- Leads welding wire out of a robot's closed spool pan into a conduit, and keeps dust out on the way.
- Datum: spool axis z, from the pan's floor; x is the way the wire leaves.
- Pan: ABS, 2.8 mm thick. Its outside is a cone of radius 162.2 at z 70, growing 0.064 per mm of z. A Ø50 hole for the wire is centred at z 70, 57° from x.
- Conduit: Ø6, in a bulkhead push-in fitting M10 × 1, pointing along x at y 138, z 70. It seats at x 186, with its nut on the inner side.
- The wire's angle changes as the spool empties.
- The conduit sways as the arm moves; no other load.
- Indoors, with weld spatter about. 300 a year.

The pan is ABS, so this is ABS too and can be glued on without drilling the thin wall. A curved saddle follows the pan's cone with 0.05 mm for the glue. It is 30 mm wide and about 100 long, so the conduit's sway is spread over the wall.

From the pan a round duct runs along the conduit's line. Its bore narrows from about 61 to 55 mm, wider than the Ø50 hole, so the wire stays free from full spool to empty. A 3 mm floor closes the duct and has a 10.2 mm hole for the fitting. A Ø90 collar surrounds the fitting.

At the duct's rear end, x 24, the bore reaches 8 mm beyond the pan's outside. Left open, that is a gap about 41 mm wide for dust and spatter, so a cap of 3 mm ABS sheet, about 48 wide and 12 high, is glued across it. Its lower edge is cut to the pan's wall, with 0.2 mm that the glue fills. It is a separate piece because the slide leaves the duct that way; the program draws it in place, as one with the outlet.

The rest is injection moulded, with a slide drawn from each end of the duct, which is why both bores widen away from the floor. Walls are 3 to 4 mm, except in the saddle, which runs from 4.1 mm at its edge nearer the pan's floor to 2.2 mm at the other, as only its inside follows the cone. Inside corners are at least R1.5, and a 3 mm web ties duct to saddle. The cap is glued on first; the fitting's nut then goes in beneath it, before the outlet is glued to the pan.

The part in build123d (millimetres):

```python
"""Wire outlet."""

import math
from typing import NamedTuple
from build123d import *

WAYS = {"+X": (1, 0, 0), "-X": (-1, 0, 0), "+Y": (0, 1, 0), "-Y": (0, -1, 0), "+Z": (0, 0, 1), "-Z": (0, 0, -1)}
PITCH = {3: 0.5, 4: 0.7, 5: 0.8, 6: 1, 8: 1.25, 10: 1.5, 12: 1.75, 16: 2}
TAP_DRILL = {3: 2.5, 4: 3.3, 5: 4.2, 6: 5, 8: 6.8, 10: 8.5, 12: 10.2, 16: 14}


def polar(radius, angle, about=(0, 0)):
    return about[0] + radius * math.cos(math.radians(angle)), about[1] + radius * math.sin(math.radians(angle))


def grid(across, along):
    return [(u, v) for u in across for v in along]


def about(size, middle=0):
    return middle - size / 2, middle + size / 2


def spot(way, level, point=(0, 0)):
    """A place on a face that looks along way, its z pointing out; point holds the other two coordinates in x, y, z order."""
    k = "XYZ".index(way[1])
    origin = [*point[:k], level, *point[k:]]
    return Location(Plane(origin, (0, 1, 0) if way[1] == "X" else (1, 0, 0), WAYS[way]))


class Holes(NamedTuple):
    """Like holes in one face: lead is the chamfer at the mouth; a thread's depth is its full-thread length, and fine its pitch if that is not the coarse one."""

    way: str
    level: float
    points: list
    d: float
    depth: float
    lead: float = 0
    thread: bool = False
    through: bool = False
    fine: float = 0

    def places(self, lift=0):
        return [spot(self.way, self.level, point) * Pos(0, 0, lift) for point in self.points]

    @property
    def pitch(self):
        return self.fine or PITCH[self.d]

    @property
    def tap_drill(self):
        return self.d - self.fine if self.fine else TAP_DRILL[self.d]

    @property
    def drilled(self):
        return self.depth if self.through or not self.thread else self.depth + math.ceil(3 * self.pitch)


def passing(way, level, points, d, depth, lead=0):
    return Holes(way, level, points, d, depth, lead, through=True)


BOX_REAR = -202
GASKET_T, GASKET_SQUEEZE, PLATE_T = 1.5, 0.3, 4
PLATE_BACK = BOX_REAR - GASKET_T + GASKET_SQUEEZE
PLATE_FACE = PLATE_BACK - PLATE_T
FITTING_HOLES = passing("-X", PLATE_FACE, grid([7], (43, 70, 97)), 10.2, PLATE_T)
PAN_WALL = 2.8
PAN_RIM_D = 360
PAN_DEPTH = 108
PAN_INSIDE = [(116, 0), (124, 12), (156, 14), (162, PAN_DEPTH)]  # radius and depth from the floor
DUCT_D, DUCT_V, DUCT_Z, DUCT_X, DUCT_WALL = (67, 61), 138, 70, (24, 183), 3
COLLAR_D = 90
COLLAR_END = 248
COLLAR_CONE = 7
SADDLE_W, SADDLE_T, WEB_FOOT, GLUE_GAP = 30, 3.6, 8, 0.05
CAP_D, CAP_GAP = DUCT_D[0] - 1, 0.2  # the cap's outside, just within the duct's, and the room for glue under its lower edge
DUCT_ROUND = DUCT_WALL / 2  # in the outlet's inside corners; outside they are one wall larger


def turned(outside, inside=None, mode=Mode.ADD, axis="Z", centre=(0, 0)):
    """Revolves what lies between two (radius, length) outlines."""
    inside = inside or [(0, outside[0][1]), (0, outside[-1][1])]
    points = list(dict.fromkeys([*outside, *inside[::-1]]))
    place = spot("+" + axis, 0, centre)
    section = Face(Wire.make_polygon([(r, 0, z) for r, z in points]))
    revolve(section.moved(place), Axis(place), mode=mode)


def laid(sketch, axis, level):
    """The sketch's faces on the plane across axis; its two coordinates follow x, y, z order."""
    plane = {"X": Plane.YZ.offset(level), "Y": Plane.XZ.offset(-level), "Z": Plane.XY.offset(level)}[axis]
    return [face.moved(plane.location) for face in sketch.faces()]


def slab(sketch, axis, start, end, draft=0, mode=Mode.ADD, rounds=(0, 0)):
    """Extrudes a sketch from one level to another; with draft it narrows on the way; rounds are the radii of the edges at its two ends."""
    way = Vector(WAYS[("+" if end > start else "-") + axis])
    prisms = [Solid.extrude(face, way * abs(end - start)) for face in laid(sketch, axis, start)]
    if draft:
        parting = Plane(Vector(WAYS["+" + axis]) * start, z_dir=way)
        prisms = [prism.draft([face for face in prism.faces() if abs(face.normal_at().dot(way)) < 0.5], parting, draft) for prism in prisms]
    for level, radius in zip((start, end), rounds):
        prisms = [prism.fillet(radius, edges_on(prism, axis, level)) if radius else prism for prism in prisms]
    add(prisms, mode=mode)


def oblong(u, v, radius=0):
    """A rectangle between two pairs of coordinates."""
    with BuildSketch() as sketch:
        with Locations((sum(u) / 2, sum(v) / 2)):
            Rectangle(abs(u[1] - u[0]), abs(v[1] - v[0]))
        if radius:
            fillet(sketch.vertices(), radius)
    return sketch.sketch


def figure(points, radius=0):
    with BuildSketch() as sketch:
        Polygon(*points, align=None)
        if radius:
            fillet(sketch.vertices(), radius)
    face = sketch.face()
    return face if face.normal_at().Z > 0 else -face


def edges_on(part, axis, level):
    """The outer edges of the flat faces that lie across axis at level."""
    across = {"X": Axis.X, "Y": Axis.Y, "Z": Axis.Z}[axis]
    return [edge for face in part.faces().filter_by(across).filter_by_position(across, level - 0.01, level + 0.01) for edge in face.outer_wire().edges()]


def pan_radius(z):
    """The radius of the pan's inner wall."""
    (r0, z0), (r1, z1) = PAN_INSIDE[-2:]
    return r0 + (r1 - r0) * (z - PAN_WALL - z0) / (z1 - z0)


DUCT_LINE = (DUCT_V, DUCT_Z)
COLLAR_FLOOR = DUCT_X[1] + DUCT_WALL
SADDLE_R, SADDLE_END = pan_radius(DUCT_Z) + PAN_WALL + SADDLE_T, DUCT_V - DUCT_D[1] / 2 + 8


def round_duct(outline, radii):
    """Revolves a (radius, x) outline about the duct's line; radii rounds the corners that it numbers."""
    with BuildSketch(Plane((0, *DUCT_LINE))) as section:
        Polygon((outline[0][1], 0), *[(x, r) for r, x in outline], (outline[-1][1], 0), align=None)
        for k, radius in radii.items():
            fillet(section.vertices().sort_by_distance(outline[k][::-1])[0], radius)
    return revolve(section.sketch, Axis((0, *DUCT_LINE), WAYS["+X"]), mode=Mode.PRIVATE)


def duct_room():
    """What the outlet leaves free toward the pan: the pan itself and the duct's bore."""
    with BuildPart() as room:
        turned([(pan_radius(z) + PAN_WALL + GLUE_GAP, z) for z in about(DUCT_D[0] + 8, DUCT_Z)])
        slab(oblong((-PAN_RIM_D, DUCT_X[0]), (0, PAN_RIM_D / 2)), "Z", *about(DUCT_D[0] + 8, DUCT_Z))
        add(round_duct([(d / 2 - DUCT_WALL, x) for d, x in zip(DUCT_D, DUCT_X)], {1: DUCT_ROUND}))
    return room.part


def collar_room():
    """The cup of the collar, and the hole in its floor for the conduit's push-in fitting."""
    r, hole = COLLAR_D / 2 - DUCT_WALL, FITTING_HOLES.d / 2
    return round_duct([(hole, DUCT_X[1]), (hole, COLLAR_FLOOR), (DUCT_D[1] / 2 - 1, COLLAR_FLOOR), (r - 1, COLLAR_FLOOR + COLLAR_CONE - 1), (r, COLLAR_END)], {2: DUCT_WALL, 3: DUCT_ROUND})


def outlet_body():
    with BuildPart() as body:
        turned([(SADDLE_R - 0.4, DUCT_Z - SADDLE_W / 2), (SADDLE_R, DUCT_Z), (SADDLE_R - 0.4, DUCT_Z + SADDLE_W / 2)])
        for way in (1, -1):
            slab(oblong((60, PAN_RIM_D), (-PAN_RIM_D, polar(SADDLE_R, WEB_FOOT)[1] - 2)), "Z", DUCT_Z, DUCT_Z + way * SADDLE_W, -2, Mode.SUBTRACT)
        slab(oblong((60, PAN_RIM_D), (0, SADDLE_END)), "Z", 0, PAN_DEPTH, mode=Mode.INTERSECT)
        add(round_duct([*[(d / 2, x) for d, x in zip(DUCT_D, DUCT_X)], (COLLAR_D / 2, DUCT_X[1] + COLLAR_CONE), (COLLAR_D / 2, COLLAR_END)], {1: DUCT_WALL, 2: DUCT_ROUND + DUCT_WALL}))
        web = [(DUCT_X[0], DUCT_V), (DUCT_X[0], DUCT_V + DUCT_D[0] / 2 + 2), (COLLAR_FLOOR + 4, DUCT_V + COLLAR_D / 2 - 4), (COLLAR_FLOOR + 4, DUCT_V - COLLAR_D / 2 + 4), polar(SADDLE_R - 1, WEB_FOOT + 2), (60, 60)]
        slab(figure(web), "Z", *about(DUCT_WALL, DUCT_Z))
    return body.part


def duct_cap():
    """Closes the duct's rear end above the pan: cut from sheet and glued on, as the slide leaves the duct there."""
    with BuildPart() as cap:
        add(round_duct([(CAP_D / 2, x) for x in (DUCT_X[0] - DUCT_WALL, DUCT_X[0])], {}))
        turned([(pan_radius(z) + PAN_WALL + CAP_GAP, z) for z in about(DUCT_D[0] + 8, DUCT_Z)], mode=Mode.SUBTRACT)
    return cap.part


with BuildPart() as outlet:
    add(outlet_body())
    add(duct_room(), mode=Mode.SUBTRACT)
    add(collar_room(), mode=Mode.SUBTRACT)
    web = outlet.faces().filter_by(Axis.Z).filter_by_position(Axis.Z, *about(DUCT_WALL + 1, DUCT_Z))
    seam = [edge for edge in outlet.edges() if abs(math.hypot(edge.center().X, edge.center().Y) - SADDLE_R) < 0.5 and DUCT_V - DUCT_D[0] / 2 < edge.center().Y < SADDLE_END and abs(edge.center().Z - DUCT_Z) < SADDLE_W / 2 - 1]
    fillet([*web.edges().filter_by(GeomType.LINE, reverse=True), *seam], DUCT_ROUND)
    add(duct_cap())  # the moulding ends here; the cap is glued to it

result = outlet.part
```
